A steel box across the heels of a truck's forks sets boxes and cartons off from the battery housing. Its walls exist; its upper side is open.

- The walls are 4 mm mild steel, bent to a U with short lips at the back. Outside they measure 540 mm across the truck and 135 mm deep, with corners of R10.
- Their upper edge is level, 136 mm above the forks. The finished box may be up to 150 mm high.
- Close the box, as a camera and a sensor look out through it.
- Brace the front wall's upper edge. A load that jams is pushed with up to 2.7 kN.
- Leave nothing standing out that could tear a carton.
- 150 a year.

A flat plate does both jobs. Lying on the walls, it works as a web 135 mm deep behind the front wall's edge. If it took the whole 2.7 kN at mid-width, over a span of 540 mm, the bending moment would be 365 N m. At 4 mm thick the stress is then 30 MPa, so there is no call for ribs or a folded rim.

I lay it on top of the walls, not between them. It then rests on their full thickness, and the bend's scatter doesn't decide whether it fits. Its outline is that of the walls, 135 x 540 mm with R10 at the corners, so as drawn no edge stands out toward a carton. The bent walls scatter by some tenths of a millimetre, so any edge that does stand out is ground flush before painting. The box ends up 140 mm high.

It is laser-cut from the same mild steel as the walls, welded on from inside the box, where the bead meets no carton, and painted with them.

The part in build123d (millimetres):

```python
"""Load stop top. Its underside, at z = 0, lies 136 above the forks; x runs from the battery housing toward the load."""

import math
from build123d import *

FORK_W = 164
FORK_Y = 188  # 540 over both forks, for an EN 13698 pallet
BUFFER_X = 135
BUFFER_Y = FORK_Y + FORK_W / 2
BUFFER_T = 4
BUFFER_R = 10


def rounded(points, closed=False):
    """Lines through the points, each (Vector, radius), with arcs at the corners."""
    ends = []
    for k, (p, r) in enumerate(points):
        if not r:
            ends.append((p, p, p))
            continue
        a, b = (points[k - 1][0] - p).normalized(), (points[(k + 1) % len(points)][0] - p).normalized()
        half = math.radians(a.get_angle(b)) / 2
        ends.append((p + a * (r / math.tan(half)), p + (a + b).normalized() * (r / math.sin(half) - r), p + b * (r / math.tan(half))))
    edges = []
    for k, (start, middle, end) in enumerate(ends):
        if (start - end).length > 1e-6:
            edges.append(Edge.make_three_point_arc(start, middle, end))
        if (closed or k + 1 < len(ends)) and (end - (onward := ends[(k + 1) % len(ends)][0])).length > 1e-6:
            edges.append(Edge.make_line(end, onward))
    return Wire(edges)


def corners(path):
    return [(Vector(c[0], c[1]), c[2] if len(c) > 2 else 0) for c in path]


def facing_up(wire):
    face = Face(wire)
    return face if face.normal_at().Z > 0 else -face


def outline(*path):
    """A face through corners (x, y) or (x, y, radius)."""
    return facing_up(rounded(corners(path), closed=True))


BUFFER_PLAN = [(0, -BUFFER_Y, BUFFER_R), (BUFFER_X, -BUFFER_Y, BUFFER_R), (BUFFER_X, BUFFER_Y, BUFFER_R), (0, BUFFER_Y, BUFFER_R)]

with BuildPart() as top:
    extrude(outline(*BUFFER_PLAN), BUFFER_T)

result = top.part
```
